- Closes the outer end of a pedal's hub against rain, mud and grit, and holds the grease in. A bike shop removes it to adjust the bearing, then refits it.
- Depths are from the hub's outer face.
- Hub, glass-filled nylon: recess 20.8 mm across and 1.5 mm deep, then a plain bore of 19.7 mm down to 11 mm. It has no groove. A notch 4 mm wide and 2.5 mm deep in the edge takes a blade.
- Inside, and not turning with the hub: the spindle's 8 mm end at 2.5 mm, and a locknut 15 mm over corners from 3.7 to 7.7 mm. The cap must not touch them.
- It should finish flush, to escape knocks.
- No load but handling and the odd scrape.
- 40,000 a year.

With no groove to snap into, the cap has to hold by squeeze, so it is soft: TPE, injection moulded.

Two rings on the skirt measure 20.06 mm, 0.36 mm over the bore. Each has a ramp on both sides, for pushing in and for stripping from the mould. The tool's core pin draws out first, so that the skirt can give. Between the rings the skirt is 0.24 mm under the bore, so only the rings rub.

The cap is 9 mm deep, which gives the rings a long hold in the bore. Its inside is about 17 mm across, clear of the locknut's corners. The end wall is 1.5 mm thick and stays 1 mm off the spindle.

The 20.6 mm rim fills the recess and finishes flush. The notch reaches 1 mm below it, enough for a blade.

The part in FreeCAD (millimetres):

```python
"""Dust cap. Its outer face lies at z = 0. As moulded: the bore squeezes the skirt's two rings; it is pushed in until the rim seats."""

from math import radians, tan
import FreeCAD as App
import Part
from FreeCAD import Vector

DRAFT = 1
MOUTH_D = 19.7
CAP_H = 9
CAP_WALL = 1.5
CAP_RIM_D = 20.6
CAP_GRIP = 0.36
CAP_RINGS, RING_RAMP, RING_FLAT, RING_H = 2, 0.8, 1.4, 0.3
CAP_INSIDE_D = MOUTH_D + CAP_GRIP - 2 * CAP_WALL

crest, rim, inside = (MOUTH_D + CAP_GRIP) / 2, CAP_RIM_D / 2, CAP_INSIDE_D / 2
lean, pitch = (CAP_H - CAP_WALL) * tan(radians(DRAFT)), 2 * RING_RAMP + RING_FLAT
rings = [(x, k * pitch + z - CAP_H) for k in range(CAP_RINGS) for x, z in ((crest - RING_H, 0), (crest, RING_RAMP), (crest, RING_RAMP + RING_FLAT))]
half = [(0, 0), (0, -CAP_WALL), (inside - lean, -CAP_WALL), (inside, -CAP_H), *rings, (crest - RING_H, CAP_RINGS * pitch - CAP_H),
        (crest - RING_H, -CAP_WALL), (rim, -CAP_WALL), (rim, 0)]
profile = Part.Face(Part.makePolygon([Vector(x, 0, z) for x, z in half + half[:1]]))
cap = profile.revolve(Vector(0, 0, 0), Vector(0, 0, 1), 360)
circles = [e for e in cap.Edges if isinstance(e.Curve, Part.Circle)]
cap = cap.makeFillet(CAP_WALL / 4, [min(circles, key=lambda e: e.Curve.Radius)])

result = cap
Part.show(result)
```
